A subsea tool is turned by a single-vane hydraulic actuator, and this part closes its chamber and carries the shaft's outer bearing, 12 a year; heights are from the housing's front face, outward. That face is 72 × 96 mm, with M8 threads 24 and 37 mm from the axis along its two sides, round a 60 mm chamber; the vane and its 40 mm hub end at −10.6 mm and need 0.1 mm of clearance. The fixed barrier has two 5 mm dowels that stand 6 mm out of its end, 23 mm along the short side and 10 mm either side of the axis. The 32 mm shaft needs a 36 mm bush, 14 mm long, a 39.5 × 3.2 mm rotary seal outboard of it and a 40 mm face seal on the hub; the tool's neck turns from +11 mm. Pressure reaches 24 MPa, in sea water.

If oil got under the whole cover, it would push with 24 × π/4 × (60² − 32²) = 49 kN. Four M8 screws then take 12 kN each, about 330 MPa, which A4-80 screws stand.

I turn it from solid 120 mm bar of 316, so that spigot, bush seat and seal grooves share an axis, and then mill it to the housing's 72 × 96 mm outline. That outline is 114 mm across its rounded corners, and stock hollow bar so wide has a bore of about 63 mm or more, which would leave no spigot. The spigot reaches 10.5 mm into the chamber, which leaves the vane its 0.1 mm, and carries an O-ring. The plate is 10 mm thick and stays 1 mm clear of the tool's neck, with its screws countersunk.

From inside outward the bore holds the face seal, the bush and the rotary seal, so the bush runs in oil. Two blind holes take the barrier's dowels and support that end of it.

Both edges of the spigot's face stay sharp. The vane and barrier seals lie across them, and a chamfer would be a channel from one chamber to the other.

The model, in CadQuery:

```python
"""Roll cover."""

import math
import cadquery as cq

SLIP = 0.04
BARREL_D = 96
BLOCK_HIGH = 72
VANE_COVER_T = 10


class Vane:
    """A vane actuator: z outward from the housing's mouth, x toward a barrier."""

    def __init__(self, chamber, hub, journal, length, spigot, bush, dowel, dowel_at):
        self.chamber = chamber
        self.hub = hub
        self.journal = journal
        self.length = length
        self.spigot = spigot  # of the cover
        self.bush = bush  # length
        self.dowel = dowel  # two through each barrier: diameter, length
        self.dowel_at = dowel_at

    @property
    def seat(self):
        return self.journal + 2 * VANE_BUSH_WALL


SINGLE = Vane(chamber=60, hub=40, journal=32, length=38, spigot=10.5, bush=14, dowel=(5, 50), dowel_at=(23, 10))
VANE_BUSH_WALL = 2
FACE_SEAL_DEPTH = 1.8
JOURNAL_SEAL = (7.5, 3.2)
JOURNAL_PLAY = 0.2
ROLL_COVER_SCREWS = [(x, y) for x in (-24, 24) for y in (-37, 37)]
CLEARANCE = {8: 9}
SUNK_HEAD = {8: (17.92, 5)}  # ISO 10642: head, key
POINT = math.tan(math.radians(20))  # height of a 140 degree drill point to its radius


def o_ring_groove(sealed, z, cord):
    """A groove on a shaft for an O-ring squeezed by a fifth."""
    return (sealed - 1.6 * cord, z - 0.68 * cord, z + 0.68 * cord)


def barrier_dowels(v, z):
    """The blind holes for the ends of the barriers' dowels."""
    (x, y), (d, length) = v.dowel_at, v.dowel
    r, core = d / 2, (d - 0.2) / 2
    depth = (length - v.length) / 2 + 0.5
    deep = depth + 1
    hole = (
        cq.Workplane("XZ")
        .polyline([(0, 0), (r, 0), (r, depth), (core, depth), (core, deep), (0, deep + core * POINT)])
        .close()
        .revolve(360, (0, 0), (0, 1))
    )
    return hole.translate((x, -y, z)).union(hole.translate((x, y, z)))


def vane_cover_bore(v, chamfer):
    """The bore for the hub, the bush and the journal, with the groove of the rotary seal outboard of the bush."""
    hub, seat, journal = v.hub / 2, v.seat / 2, (v.journal + JOURNAL_PLAY) / 2
    face, step, shoulder = -v.spigot, FACE_SEAL_DEPTH - v.spigot, v.bush - v.spigot
    deep, wide = JOURNAL_SEAL
    groove, z = (v.journal + deep) / 2, shoulder + 1
    return (
        cq.Workplane("XZ")
        .polyline([
            (0, face), (hub, face), (hub, step),
            (seat + chamfer, step), (seat, step + chamfer), (seat, shoulder),
            (journal + chamfer, shoulder), (journal, shoulder + chamfer),
            (journal, z), (groove, z), (groove, z + wide), (journal, z + wide),
            (journal, VANE_COVER_T - chamfer), (journal + chamfer, VANE_COVER_T), (0, VANE_COVER_T),
        ])
        .close()
        .revolve(360, (0, 0), (0, 1))
    )


def make_roll_cover():
    v = SINGLE
    plate = (
        cq.Workplane("XY")
        .rect(BLOCK_HIGH, BARREL_D)
        .extrude(VANE_COVER_T)
        .edges("|Z")
        .fillet(8)
    )

    # The spigot's land inboard of the O-ring is bedded in anaerobic sealant, so that no oil gets round it from chamber to chamber.
    # Both edges of the cover's face, which the vane and barrier seals lie across, stay sharp.
    spigot = cq.Workplane("XY").circle((v.chamber - SLIP) / 2).extrude(-v.spigot)
    d, z0, z1 = o_ring_groove(v.chamber, -v.spigot / 2, 1.5)
    groove = cq.Workplane("XY", origin=(0, 0, z0)).circle(v.chamber / 2 + 1).circle(d / 2).extrude(z1 - z0)

    return (
        plate
        .union(spigot.cut(groove))
        .cut(vane_cover_bore(v, chamfer=0.3))
        .faces(">Z")
        .workplane(origin=(0, 0, VANE_COVER_T))
        .pushPoints(ROLL_COVER_SCREWS)
        .cskHole(CLEARANCE[8], SUNK_HEAD[8][0], 90)
        .cut(barrier_dowels(v, -v.spigot))
    )


result = make_roll_cover()
```
